The tail of our 60 mm tracker motor needs a weatherproof cover that also carries the cable socket. Measure from the motor's shoulder. A spigot, 54.9 mm across and 6 mm long, carries an O-ring, and two M4 tapped holes lie on a 45 mm circle in its end. Brush terminals and an encoder board stand behind it, up to 51 mm across and 19 mm high; the shaft, with the encoder's magnet, ends at 22.5 mm. Wires lie coiled above them to 28.5 mm. The socket's body is 18 mm across and reaches 12 mm in from its flange, without touching the coil. Its flange seals on a flat face with a 20 x 1.5 O-ring and takes two M3 x 8 screws on 32 mm, at right angles to the M4 pair; the flange is 2.5 mm thick. Stay within the motor's diameter and 50 mm of length. IP66. 2,000 a year.

Water can enter at the joint, the socket and the screws, so each gets its own seal. The cover is bored and turned from a 6061-T6 slug and painted. It is 60 mm across, with a 55 mm bore that slides over the spigot and its O-ring.

At 44.5 mm long with a 9.5 mm end wall, it has 35 mm inside. The socket's tails end at 32.5 mm, 4 mm beyond the coil. The thick end wall lets the M3 threads be blind, 6.5 mm deep, so those screws open no path inside.

The long M4 screws do pass through, at 45 mm, inside the bore. Under each countersink a 5.6 mm pocket holds a small O-ring round the plain shank. The end face is flat round the 18.5 mm socket hole for the flange's seal, and the outer edge is rounded to 5 mm.

The model, in build123d:

```python
"""Motor cover."""

import math
from build123d import *

LEAD_IN = 0.5
PITCH = {2.5: 0.45, 3: 0.5, 4: 0.7, 5: 0.8, 6: 1, 8: 1.25, 10: 1.5}
CLEARANCE = {2.5: 2.7, 3: 3.4, 4: 4.5, 5: 5.5, 6: 6.6, 8: 9, 10: 11}
DRILL_POINT = 140
MOTOR_D = 60
SEAM = 0.4
COVER_START = 193.5
COVER_END = 238
COVER_EDGE = 5
COVER_BORE = 55
COVER_WALL = 9.5
SOCKET_THREAD = 6.5
COVER_SCREW_CIRCLE, COVER_SCREW_ANGLE, COVER_SINK_D = 45, 45, 9.2
SCREW_GLAND = (5.6, 4.2)
SOCKET_HOLE = 18.5
SOCKET_SCREWS = 32
SOCKET_ANGLE = 135
DOWN = (Align.CENTER, Align.CENTER, Align.MAX)


def polar(radius, angle):
    return radius * math.cos(math.radians(angle)), radius * math.sin(math.radians(angle))


def circle_of(diameter, count, start=0):
    return [polar(diameter / 2, start + 360 * k / count) for k in range(count)]


def on_face(z, points, down=False):
    return Locations(*[Location((x, y, z), (180 if down else 0, 0, 0)) for x, y in points])


def section(*corners, plane=Plane.XZ):
    """An outline through corners; a third value is a chamfer or, if negative, a radius."""
    with BuildSketch(plane) as sketch:
        with BuildLine():
            Polyline(*[corner[:2] for corner in corners], close=True)
        make_face()
        for u, v, size in (corner for corner in corners if len(corner) == 3):
            vertex = sketch.vertices().sort_by_distance((u, v, 0))[0]
            chamfer(vertex, size) if size > 0 else fillet(vertex, -size)
    return sketch.sketch


def tap_drill(d):
    return round(d - PITCH[d] + 0.01, 1)


def drill_depth(d, thread):
    return thread + 2.5 * PITCH[d]


def point_of(d):
    return d / 2 / math.tan(math.radians(DRILL_POINT / 2))


def drilled(d, depth):
    """A blind hole with the drill's point, at the current locations."""
    Cylinder(d / 2, depth, align=DOWN, mode=Mode.SUBTRACT)
    with Locations((0, 0, -depth)):
        Cone(0, d / 2, point_of(d), align=DOWN, mode=Mode.SUBTRACT)


def tapped(d, thread):
    """A blind tapped hole with its chamfer, at the current locations."""
    CounterSinkHole(d / 2, d / 2 + LEAD_IN, thread, 90)
    drilled(tap_drill(d), drill_depth(d, thread))


COVER_HOLES = circle_of(COVER_SCREW_CIRCLE, 2, COVER_SCREW_ANGLE)
SOCKET_HOLES = circle_of(SOCKET_SCREWS, 2, SOCKET_ANGLE)


def cover_section():
    length = COVER_END - COVER_START
    return section((COVER_BORE / 2, 0, LEAD_IN), (MOTOR_D / 2, 0, SEAM), (MOTOR_D / 2, length, -COVER_EDGE), (SOCKET_HOLE / 2, length),
                   (SOCKET_HOLE / 2, length - COVER_WALL), (COVER_BORE / 2, length - COVER_WALL, -2))


with BuildPart() as cover:
    revolve(cover_section(), Axis.Z)
    with on_face(COVER_END - COVER_START, COVER_HOLES):
        CounterSinkHole(CLEARANCE[4] / 2, COVER_SINK_D / 2, COVER_WALL + 1, 90)
        Hole(SCREW_GLAND[0] / 2, SCREW_GLAND[1])
    with on_face(COVER_END - COVER_START, SOCKET_HOLES):
        tapped(3, SOCKET_THREAD)

result = cover.part
```
